Design the support for the handle of a plastic irrigation gun that is leak tested on a bench fixture. An operator lays the gun in from above and lifts it out again, 200,000 times a year.

Take the datum on the base plate, directly under the handle's axis, with x along the handle and y rearward. The axis runs 40 mm above the plate. Where you hold it the handle is 44 mm wide, flat underneath at 14.5 mm below its axis, with lower edges rounded by more than 8 mm.

Two air cylinders press the gun's triggers rearward. Up to 80 N of that arrives here, about level with the axis. The handle must hardly shift, or trigger travel is lost. The plate offers M5 threads 10.5 deep at (0,±38) and 4 mm dowels, 6 mm proud, at (0,±24). We build 20 fixtures a year.

The handle needs a floor and a wall behind it, and nothing above it. A block with an open cradle gives that. It is milled from 6061, tumbled so that it does not scratch the plastic, and anodised.

The cradle is 44.4 wide, 0.2 mm clear each side, and 14.5 deep, so its floor meets the handle's flat and its walls reach the axis where the push arrives. The R8 corners stay clear of the handle's rounder edges and are cut by a ball cutter of that radius.

The screws go down through the walls, out of the gun's way. That sets the block's length at 102: each wall is 28.8 thick and holds a 9.5 mm bore with 8 mm of metal outside it. Against 80 N such a wall is very stiff. The bores run down to 4.5 mm above the plate, so a 12 mm M5 screw still gets 7.5 mm of thread. Two reamed holes underneath, 7 deep, slip over the dowels.

The model, in OpenSCAD:

```openscad
// Handle rest.

$fn = 96;

eps = 0.01;

clear_5 = 5.5;
counterbore_5 = 9.5;
point = 140;  // drill point
lead_in_size = 0.5;
dowel_slip = 4.03;
dowel_pilot = 3.8;
dowel_ream = 7;  // depths in the blocks
dowel_drill = 8;
grip = 4.5;  // metal under a sunk M5 head
gun_z = 40;
handle_rest_w = 28;
handle_rest_l = 102;
handle_rest_corner = 3;
cradle_w = 44.4;
cradle_deep = 14.5;
cradle_r = 8;
handle_rest_screws = [[0, -38], [0, 38]];
handle_rest_dowels = [[0, -24], [0, 24]];

// A centred rectangle with its corners cut at 45 degrees.
module cut_corners(length, width, corner) {
    x = length / 2;
    y = width / 2;
    c = corner;
    polygon([
        [c - x, -y], [x - c, -y], [x, c - y], [x, y - c],
        [x - c, y], [c - x, y], [-x, y - c], [-x, c - y]
    ]);
}

// Places for holes that go down from height z.
module down(points, z) {
    for (p = points)
        translate([p[0], p[1], z])
            children();
}

// Places for holes that go up from height z.
module up(points, z = 0) {
    for (p = points)
        translate([p[0], p[1], z])
            rotate([180, 0, 0])
                children();
}

module sunk(d, depth) {
    translate([0, 0, -depth])
        cylinder(d = d, h = depth + eps);
}

module drilled(d, depth) {
    tip = d / 2 / tan(point / 2);
    rotate_extrude()
        polygon([[0, -depth - tip], [d / 2, -depth], [d / 2, eps], [0, eps]]);
}

module lead_in(d, size = lead_in_size) {
    translate([0, 0, -size])
        cylinder(r1 = d / 2, r2 = d / 2 + size + eps, h = size + eps);
}

module dowel_holes(points) {
    up(points) {
        drilled(dowel_pilot, dowel_drill);
        sunk(dowel_slip, dowel_ream);
        lead_in(dowel_slip);
    }
}

// The cradle's section, open at the top, drawn along x.
module cradle() {
    rotate([90, 0, 90])
        linear_extrude(2 * handle_rest_w, center = true)
            hull() {
                for (side = [-1, 1])
                    translate([side * (cradle_w / 2 - cradle_r), gun_z - cradle_deep + cradle_r])
                        circle(cradle_r);
                translate([-cradle_w / 2, gun_z - cradle_deep + cradle_r])
                    square([cradle_w, cradle_deep - cradle_r + eps]);
            }
}

difference() {
    linear_extrude(gun_z)
        cut_corners(handle_rest_w, handle_rest_l, handle_rest_corner);
    cradle();
    down(handle_rest_screws, gun_z) {
        sunk(clear_5, gun_z + eps);
        sunk(counterbore_5, gun_z - grip);
        lead_in(counterbore_5);
    }
    dowel_holes(handle_rest_dowels);
}
```
